Before dies are picked from a sawn 200 mm wafer, its tape is pulled down over a fixed ring, which spreads the dies by at least 4%. Design that ring. The datum is its seat on a turntable, on the turntable's axis.

- Seat: a flat face, free from 230 to 273 mm diameter, with three M4 threads on a 256 mm circle.
- The tape's underside lies 64 mm above the seat.
- The tape is glued to a film frame of 250 mm bore, which is pulled until the tape there lies 10.3 mm lower than on the ring.
- The frame's carrier has a bore of 252 mm and comes down to 21 mm above the seat.
- Inside stands an ejector of 17 mm diameter. Two crossed slides move the ring around it, each up to 104 mm either way from centre.
- The tape presses down with about 550 N.
- Clean room: nothing may shed onto the wafer.
- 300 a year.

Room decides the diameters. The ejector reaches 104 + 8.5 = 112.5 mm from the ring's axis, and the film frame begins at 125 mm. A wall from 115 to 120 mm radius leaves 2.5 mm inside and 5 mm outside.

The 2.5 mm hold along either slide, but not on the diagonal: with both slides at their ends the ring is 147 mm off centre, and it strikes the ejector from 115 - 8.5 = 106.5 mm. No ring inside this frame can clear that, so the slides' control must keep the ring within 104 mm of centre in every direction, which a round wafer allows.

That gives enough stretch. The tape lies flat out to 118 mm radius, runs 2.1 mm round the ring's edge and 10.7 mm straight down to the frame, so its radius of 125 mm becomes 118 + 2.1 + 10.7 = 130.8 mm, or 4.6% more.

The 5 mm wall is ample: 550 N on 3,690 mm² is 0.15 N/mm². The top edge is rounded, 2 mm outside and 1 mm inside, so the tape slides over it and is not cut.

At the foot a flange of 270 mm diameter and 6 mm thickness takes three M4 screws. Their heads end 10 mm above the seat, 11 mm under the lowered carrier.

Apart from its three screw holes the part is round, so it is turned, from 6061. It is anodised, because bare aluminium would rub off on the tape.

CAD program (OpenSCAD, mm):

```openscad
// Expander ring.

$fn = 192;
eps = 0.01;

CLEARANCE = 4.5;  // M4
RAIL_TOP = 28;
DECK_Z = 778;
WAFER_Z = 958;
TAPE_Z = WAFER_Z - DECK_Z;
TABLE_T = 18;
TABLE_TIER = RAIL_TOP + TABLE_T;
TABLE_TOP = 2 * TABLE_TIER;
RING_BORE = 230;
RING_D = 240;
ROTOR_TOP = TABLE_TOP + 24;

FLANGE_D = 270;
FLANGE_T = 6;
SCREW_CIRCLE = 256;

high = TAPE_Z - ROTOR_TOP;

// Points of an arc about centre, from angle a to angle b.
function arc(centre, r, a, b, steps = 24) =
    [for (i = [0 : steps])
        let (angle = a + (b - a) * i / steps)
        centre + r * [cos(angle), sin(angle)]];

module profile() {
    polygon(concat(
        [[RING_BORE / 2, 0], [FLANGE_D / 2, 0], [FLANGE_D / 2, FLANGE_T]],
        arc([RING_D / 2 + 1, FLANGE_T + 1], 1, 270, 180),
        arc([RING_D / 2 - 2, high - 2], 2, 0, 90),
        arc([RING_BORE / 2 + 1, high - 1], 1, 90, 180)
    ));
}

module ring_screws() {
    for (angle = [30 : 120 : 270])
        rotate([0, 0, angle])
            translate([SCREW_CIRCLE / 2, 0, -eps])
                cylinder(d = CLEARANCE, h = FLANGE_T + 2 * eps);
}

difference() {
    rotate_extrude() profile();
    ring_screws();
}
```
